Between a drone's arm joint and its motor pod we need a straight tube. All positions are distances inboard from the rotor axis.

The joint's socket, bored 38.3 mm, runs from 289 mm to its floor at 338 mm. The pod's sleeve has the same bore and covers 121 to 45 mm. Both are bonded.

Pins fix the angle between joint and rotors: a 3 mm one through one wall at 305 mm, level with the axis, and two short 4 mm ones at 56 mm, from above and below, which end just inside the bore.

Four AWG12 power wires and four signal wires run inside in a bundle of about 12 mm. The two motors lift with up to 186 N together, and the load pulses with every turn of the rotors. We fit 120 a year.

The tube is free only between its two fittings, and the worst point is the socket's mouth, 289 mm from the axis. There the moment is 186 × 0.289 = 54 N m.

A 38 mm tube with a 0.8 mm wall has a section modulus of 852 mm³, so it sees 63 MPa. For 7075 under a pulsing load I would accept about twice that, so more wall would only add mass. At this wall the tube weighs 75 g.

The 38 mm outside leaves 0.15 mm of glue all round in both bores. The length is 287 mm, from the socket's floor to 51 mm from the axis, just past the outer pins.

It is stock tube sawn to length. The pin holes, 3.03 and 4.03 mm, are reamed in one jig, because the angle between them decides whether the rotors stand upright. The 3 mm hole sits at the side, where bending stress is lowest.

The part in FreeCAD (millimetres):

```python
"""Arm tube. z = 0 is its end on the socket's floor, 338 mm from the rotor axis.

z runs toward that axis; x is upright and y level.
"""

import math
import FreeCAD as App
import Part
from FreeCAD import Vector


def polar(radius, angle):
    return radius * math.cos(math.radians(angle)), radius * math.sin(math.radians(angle))


ROTOR_R = 745
TUBE_D = 38
TUBE_WALL = 0.8
BOND = 0.3
JOINT_R = 397
LOCATE_D = 4
DOWEL_PLAY = 0.03
BOND_PIN_R = (330, 440)
PILOT_L = 28
SPIGOT_FROM = JOINT_R - PILOT_L
SPIGOT_IN = [(30, 23), (28, 10), (35, 5), (TUBE_D + BOND, 49)]
KEY_D = 3
TUBE_FROM = SPIGOT_FROM + sum(length for _, length in SPIGOT_IN[:-1])
TUBE_L = 287
POD_D = 99
POD_SCREW = (-56, 25.5)
POD_DOWEL = (POD_SCREW[0], 0)


def cross_hole(d, z, angle):
    """A hole from the z axis outward, through one wall."""
    return Part.makeCylinder(d / 2, POD_D, Vector(0, 0, z), Vector(*polar(1, angle), 0))


tube = Part.makeCylinder(TUBE_D / 2, TUBE_L)
tube = tube.cut(Part.makeCylinder(TUBE_D / 2 - TUBE_WALL, TUBE_L))
tube = tube.cut(cross_hole(KEY_D + DOWEL_PLAY, BOND_PIN_R[1] - TUBE_FROM, 90))
for angle in (0, 180):
    tube = tube.cut(cross_hole(LOCATE_D + DOWEL_PLAY, ROTOR_R + POD_DOWEL[0] - TUBE_FROM, angle))

result = tube
Part.show(result)
```
